This is the upper half of a cordless kettle's power base. Sizes are from the base's axis and the worktop.

- Meets the lower half at height 17, outside radius 79.5; that half's inner wall has radius 77.5 there and 76.9 at height 14.
- Takes three ST2.9 x 9.5 screws from below at radius 60, at 90°, 210° and 330°. Their heads seat at height 7, on seats 2 thick.
- Holds down a bought socket: a block of 30 x 28 with its top at 24.5, and a 22 mm barrel rising through this part to 42.
- Carries a full jug, about 25 N, on six pads at radius 69, at height 20.5.
- Stays inside the jug's recess: radius 33 at height 30, widening to 43 at 21.3. A funnel edge hangs down to 27 at radius 20.
- A puddle on the base must not reach the socket; live parts lie beneath.
- 200,000 a year.

Live parts lie under this piece, so I mould it in flame-retardant PP, generally 2 mm thick, in a two-plate tool parted at the seam.

The jug's pads need a flat at 20.5, but the socket's block reaches 24.5. A central mound therefore rises to 26.5 and slopes down between radius 30 and 36.5. Its 2 mm roof holds the block down, stays 0.5 mm under the jug's funnel, and keeps the barrel's hole 6 mm above water spilt on the flat. The hole leaves 0.2 mm round the barrel.

At the seam a lip reaches 3 mm down inside the lower half with 0.3 mm of play, which centres the two and covers the joint.

Three 6.4 mm bosses stand on the lower half's screw seats. Their 2.4 mm holes are blind and leave 2 mm of plastic above, so the top stays closed. Each screw bites 9.5 - 2 = 7.5 mm.

The model, in OpenSCAD:

```openscad
// Base top.

$fn = 96;

WALL = 2;
PLAY = 0.2;
DRAFT = 1;
PILOT = 2.3;
BOSS = 6.4;
BASE_R = 79.5;
BASE_TOP = 20.5;
BASE_SEAM = 17;
MOUND_Z = 26.5;
MOUND_R = 30;
MOUND_FOOT = 36.5;
SOCKET_R = 11;
BASE_FIX = 60;
BASE_SEAT = 7;
FILLET = 2.5;
EPS = 0.01;

lip = BASE_R - WALL - 0.9;

// Each corner is [r, z, fillet radius].
section = [
    [SOCKET_R + PLAY, MOUND_Z, 0],
    [MOUND_R, MOUND_Z, FILLET],
    [MOUND_FOOT, BASE_TOP, FILLET],
    [BASE_R - 0.1, BASE_TOP, FILLET],
    [BASE_R, BASE_SEAM, 0],
    [lip + 0.6, BASE_SEAM, 0],
    [lip, BASE_SEAM - 3, 0],
    [lip - 1.2, BASE_SEAM - 3, 0],
    [lip - 1.3, BASE_TOP - WALL, 0],
    [MOUND_FOOT - 0.8, BASE_TOP - WALL, FILLET],
    [MOUND_R - 0.8, MOUND_Z - WALL, FILLET],
    [SOCKET_R + PLAY, MOUND_Z - WALL, 0],
];

function xy(p) = [p[0], p[1]];
function unit(v) = v / norm(v);

// The arc of radius r that rounds corner p between its neighbours a and b.
function arc(a, p, b, r, steps = 12) =
    let (
        u = unit(a - p),
        v = unit(b - p),
        half = acos(u * v) / 2,
        centre = p + unit(u + v) * r / sin(half),
        turn = sign(cross(-u, v)),
        start = atan2(-u[1], -u[0]) - 90 * turn
    )
    [for (i = [0 : steps])
        let (angle = start + turn * (180 - 2 * half) * i / steps)
        centre + r * [cos(angle), sin(angle)]];

function rounded(corners) =
    let (n = len(corners))
    [for (i = [0 : n - 1])
        let (
            p = corners[i],
            a = corners[(i + n - 1) % n],
            b = corners[(i + 1) % n]
        )
        each p[2] > 0 ? arc(xy(a), xy(p), xy(b), p[2]) : [xy(p)]];

// A round boss or core pin, d across at its start, that narrows along its way.
module taper(d, length, draft = DRAFT) {
    cylinder(h = length, r1 = d / 2, r2 = d / 2 - length * tan(draft));
}

module top() {
    rotate_extrude($fn = 360)
        polygon(rounded(section));
}

module screws() {
    for (angle = [90, 210, 330])
        rotate([0, 0, angle])
            translate([BASE_FIX, 0, BASE_SEAT + WALL])
                children();
}

module bosses() {
    screws()
        taper(BOSS, BASE_TOP - BASE_SEAT - WALL - 1, -DRAFT);
}

module pilots() {
    screws()
        translate([0, 0, -EPS])
            taper(PILOT + 0.1, BASE_TOP - BASE_SEAT - 2 * WALL + EPS, 0.6);
}

difference() {
    union() {
        top();
        bosses();
    }
    pilots();
}
```
